Two legs and a mast meet at the hip of a reception robot. Design the piece that joins them and also carries the battery.

Origin on the mast's axis. The legs' flat tops reach from 87 to 129 mm out on each side and 51 mm fore and aft. Each has M6 threads 99 mm out, 38 mm fore and aft, and 4 mm dowels 99 mm out, 20 mm fore and aft. The mast's foot is 108 mm square, with M8 holes on an 84 mm square and 4 mm dowels at (31, 31) and (-31, -31). All dowels project 6 mm, and their pitch can be slightly off. Cables come up through a 35 mm bore in the mast's foot. The battery, 140 x 72 mm and 2.5 kg, stands centred 95 mm behind the axis; its hoop takes M4 screws 84 mm to each side there.

Above the joint sit 26 kg, and a child's push adds 58 N m sideways. The whole robot weighs 35 kg. Each foot is rigid with its leg and stands on castors up to 248 mm out from the axis. Yearly need: 200.

All the faces are flat and level, so one flat plate does the job. I cut it from 6 mm 6061-T6, thick enough to take the dowels' full 6 mm.

The castors stand outside the legs, so the floor bends the plate through them. At worst the push leaves the robot's whole weight, 35 kg x 9.81 = 343 N, on one foot, 248 mm out. At the mast's bolts, 206 mm further in, that is 71 N m. Counting only the 112 mm strip between the legs, less two 9 mm holes, the stress is 126 MPa, about half the yield of 240 MPa.

The plate is 258 mm wide over the legs and narrows behind them to 194 mm, which still leaves 11 mm outside the tapped holes for the hoop. A 116 x 46 mm window under the battery saves about 85 g.

Each dowel pair gets one close hole and one slot that points at it, so three welded or bent neighbours can't jam. The slots are milled, and the holes reamed in a jig. A 35 mm hole continues the cable bore.

The model, in build123d:

```python
"""Hip plate."""

from build123d import *

CLEAR = {3: 3.4, 4: 4.5, 5: 5.5, 6: 6.6, 8: 9}  # clearance holes
DOWEL_D = 4
DOWEL_FREE = DOWEL_D + 0.03
DOWEL_SLOT = 6  # the second dowel of a pair enters a slot that points at the first
LEG_X = 129
LEG_BOLT_X = LEG_X - 30
LEG_TOP_BOLTS = (-38, 38)
LEG_TOP_DOWELS = (-20, 20)
HIP_T = 6
CABLE_BORE = 35
MAST_BOLTS = 84
FLANGE_DOWELS = ((31, 31), (-31, -31))
BATTERY_Y = 95
STRAP_HOLES = 84
Z = Vector(0, 0, 1)


def square(side):
    return [(x * side / 2, y * side / 2) for x in (-1, 1) for y in (-1, 1)]


def holes(spots, d, plane=Plane.XY, depth=None):
    with Locations(plane), Locations(*spots):
        Hole(d / 2, depth)


def outline(corners, radius, plane=Plane.XY):
    with BuildSketch(plane) as sketch:
        Polygon(*corners, align=None)
        if radius:
            fillet(sketch.vertices(), radius)
    return sketch.sketch


def rounded(size, plane=Plane.XY, grow=0):
    with BuildSketch(plane) as sketch:
        RectangleRounded(size[0] + 2 * grow, size[1] + 2 * grow, size[2] + grow)
    return sketch.sketch


def slot(length, width, plane=Plane.XY):
    with BuildSketch(plane) as sketch:
        SlotOverall(length, width)
    return sketch.sketch


def level(x, y, z=0):
    return Plane((x, y, z))


def mirrored(half):
    return [*half, *[(-x, y) for x, y in half[::-1]]]


def dowel_slot(pair=FLANGE_DOWELS):
    return slot(DOWEL_SLOT, DOWEL_FREE, Plane(pair[1], Vector(pair[0]) - Vector(pair[1]), Z))


HIP_BOLTS = [(s * LEG_BOLT_X, y) for s in (1, -1) for y in LEG_TOP_BOLTS]
HIP_DOWELS = [FLANGE_DOWELS, *[[(s * LEG_BOLT_X, y) for y in LEG_TOP_DOWELS] for s in (1, -1)]]  # in pairs: the mast's, and each leg's
STRAP_SCREWS = [(s * STRAP_HOLES, BATTERY_Y) for s in (1, -1)]

with BuildPart() as plate:
    extrude(outline(mirrored([(LEG_X, -56), (LEG_X, 56), (97, 88), (97, 112), (72, 132)]), 8), HIP_T, dir=Z)
    extrude(rounded((116, 46, 12), level(0, BATTERY_Y)), HIP_T, mode=Mode.SUBTRACT)
    holes(HIP_BOLTS, CLEAR[6])
    holes(square(MAST_BOLTS), CLEAR[8])
    holes(STRAP_SCREWS, 4)
    for pair in HIP_DOWELS:
        holes(pair[:1], DOWEL_FREE)
        extrude(dowel_slot(pair), HIP_T, mode=Mode.SUBTRACT)
    holes([(0, 0)], CABLE_BORE)

result = plate.part
```
